This post holds up one end of a rail beam on a small gantry. Two of them, 470 apart, stand on a 15 mm aluminium deck and carry the beam's flat underside at 121 above it. The beam runs along y and is 38 wide at its base.

Measured from the beam's centre line, the deck ends 20 outside, and a feeder plate begins 37 inside. Along y, the deck ends 56 behind the rear post's middle. Both joints must come apart and go back together in the same place, since the rail's line depends on them.

For loads, take 60 N down. When the head stops hard, 2.7 kg at 100 m/s² also pushes 270 N sideways, across the beam, 188 above the deck. Assume that one post takes it all. The whole machine gets lifted onto benches, so weight counts. We need 400 a year.

Sideways stiffness matters most here, so I use the full 40 mm of width that the deck's edge allows and save weight in the other direction.

The post is milled from aluminium 6061, 70 mm deep, with an oval window of 46 x 100 mm right through. Two legs 12 mm thick remain. The window takes out 0.45 kg and leaves about 0.5 kg. At the foot, 270 x 188 = 50,800 N mm on a section modulus of 2 x 12 x 40² / 6 = 6,400 mm³ gives 8 MPa.

Foot and cap stick out in front and behind, 96 and 94 mm long overall, so that all the screws stand outside the body where a key reaches them: four M6 down into the deck and four M5 up into the beam.

A 5 mm dowel hole in each end brings the beam back to its line. Both lie in one leg, one above the other, so a turned post doesn't shift it.

CAD program (OpenSCAD, mm):

```openscad
// Right post.

$fn = 96;

M5_CLEAR = 5.5;
M6_CLEAR = 6.6;
POST_PIN_D = 5;  // one in each end of a post
POST_PIN_L = 16;
POST_PIN_Y = 29;
POST_H = 121;
POST_D = 70;
POST_FOOT = 96;
POST_FOOT_T = 11;
POST_CAP_T = 9;
POST_CAP = 94;
POST_SCREW_Y = 41;
WINDOW_W = 46;
WINDOW_H = 100;
RIGHT_POST_W = 40;
eps = 0.01;

width = RIGHT_POST_W;

module profile() {
    difference() {
        union() {
            translate([-POST_FOOT / 2, 0]) square([POST_FOOT, POST_FOOT_T]);
            translate([-POST_D / 2, 0]) square([POST_D, POST_H]);
            translate([-POST_CAP / 2, POST_H - POST_CAP_T]) square([POST_CAP, POST_CAP_T]);
        }
        hull()
            for (side = [-1, 1])
                translate([0, POST_H / 2 + side * (WINDOW_H - WINDOW_W) / 2])
                    circle(d = WINDOW_W);
    }
}

module post_holes(width) {
    for (x = [10 - width / 2, width / 2 - 10], y = [-POST_SCREW_Y, POST_SCREW_Y])
        translate([x, y, 0]) children();
}

difference() {
    rotate([90, 0, 90])
        linear_extrude(height = width, center = true) profile();

    // Clearance holes for screws
    post_holes(width)
        translate([0, 0, -eps]) cylinder(d = M6_CLEAR, h = POST_FOOT_T + 2 * eps);
    post_holes(width)
        translate([0, 0, POST_H - POST_CAP_T - eps]) cylinder(d = M5_CLEAR, h = POST_CAP_T + 2 * eps);

    // Pin holes
    translate([0, POST_PIN_Y, -eps])
        cylinder(d = POST_PIN_D, h = POST_PIN_L / 2 + 2 + eps);
    translate([0, POST_PIN_Y, POST_H - POST_PIN_L / 2 - 2])
        cylinder(d = POST_PIN_D, h = POST_PIN_L / 2 + 2 + eps);
}
```
